We need the member that ties the two main beams together above a pair of casters in a 10 t lifting vehicle. Datum: vehicle centreline, top of the sill plate.

- Main beams: 200 mm high, corners rounded to 20 mm, inner faces at ±515 mm, standing on the same sill plate.
- Casters: under the sill at ±455 mm, on the member's own centreline. Their M16 bolt heads stand 90 mm to either side of that line.
- Worst bending: one caster pushes up with 74 kN, and the lift cylinder that loads it stands at 670 mm. That makes 16 kN m.
- On top, level with the beams: a cable tray held by one M6 at the centre, and a sensor box held by two M5 at -108 and -292 mm.
- On one side: two 25 mm pivot plates at -58 and -262 mm, reaching 110 mm up, with up to 11 kN from a drive unit.

The frame is steel. 80 a year.

Bending decides the section, and the beams decide its height. I take 200 x 100 x 10 mm hollow section in S355, sawn square to 1,030 mm so that it fits between the beams' inner faces. Its section modulus is about 253 cm³, so 16 kN m gives 63 MPa. That leaves plenty for welds and for an uneven floor.

The top wall needs more than a fillet weld at its ends. It meets the beams where their corners are rounded, so sawn square it stops 3 mm short of them at its inside and 20 mm at its outside. This groove is filled with a butt weld through the full 10 mm of the wall. The bottom wall passes its force on through the sill plate, to which member and beams are both welded.

At 100 mm wide, its sides stay 40 mm from the centres of the caster bolts, which leaves room for a socket. The closed section also resists the twist from the pivot plates on one side, and gives them a flat wall to be welded to.

The top comes level with the beams, so tray and sensor box sit on it directly. Their three threads, one M6 and two M5, go through the 10 mm top wall only. The M6 is drilled and tapped after the frame is welded, so that weld shrinkage does not move it. The two M5 are drilled to 4.2 mm before welding and tapped after it: the beams close the section's ends, and without a vent the hot air would blow through the last weld. Both sit on this one member, so shrinkage hardly changes the distance between them.

The part in CadQuery (millimetres):

```python
"""Cross member. X runs across the vehicle and Z up; the origin is the middle of the section, 100 mm above the top of the sill plate."""

import cadquery as cq

BEAM_W, BEAM_H, BEAM_WALL, BEAM_R, BEAM_Y = 100, 200, 10, 20, 565  # EN 10219 hollow section
CROSS_L = 2 * BEAM_Y - BEAM_W
HUB_Y = -200
HUB_EARS = 92


def bore(d, z0, z1, at=((0, 0),)):
    """Upright round cutters from z0 to z1."""
    return cq.Workplane("XY", origin=(0, 0, z0)).pushPoints(at).circle(d / 2).extrude(z1 - z0)


def hollow_section(w, h, wall, r, length):
    outer = cq.Workplane("XY").box(length, w, h).edges("|X").fillet(r)
    inner = cq.Workplane("XY").box(length, w - 2 * wall, h - 2 * wall).edges("|X").fillet(r - wall)
    return outer.cut(inner)


CROSS_THREADS = {5: [(HUB_Y - HUB_EARS, 0), (HUB_Y + HUB_EARS, 0)], 6: [(0, 0)]}


def make_cross_member():
    member = hollow_section(BEAM_W, BEAM_H, BEAM_WALL, BEAM_R, CROSS_L)
    for size, at in CROSS_THREADS.items():
        member = member.cut(bore(size, 0, BEAM_H, at))
    return member


result = make_cross_member()
```
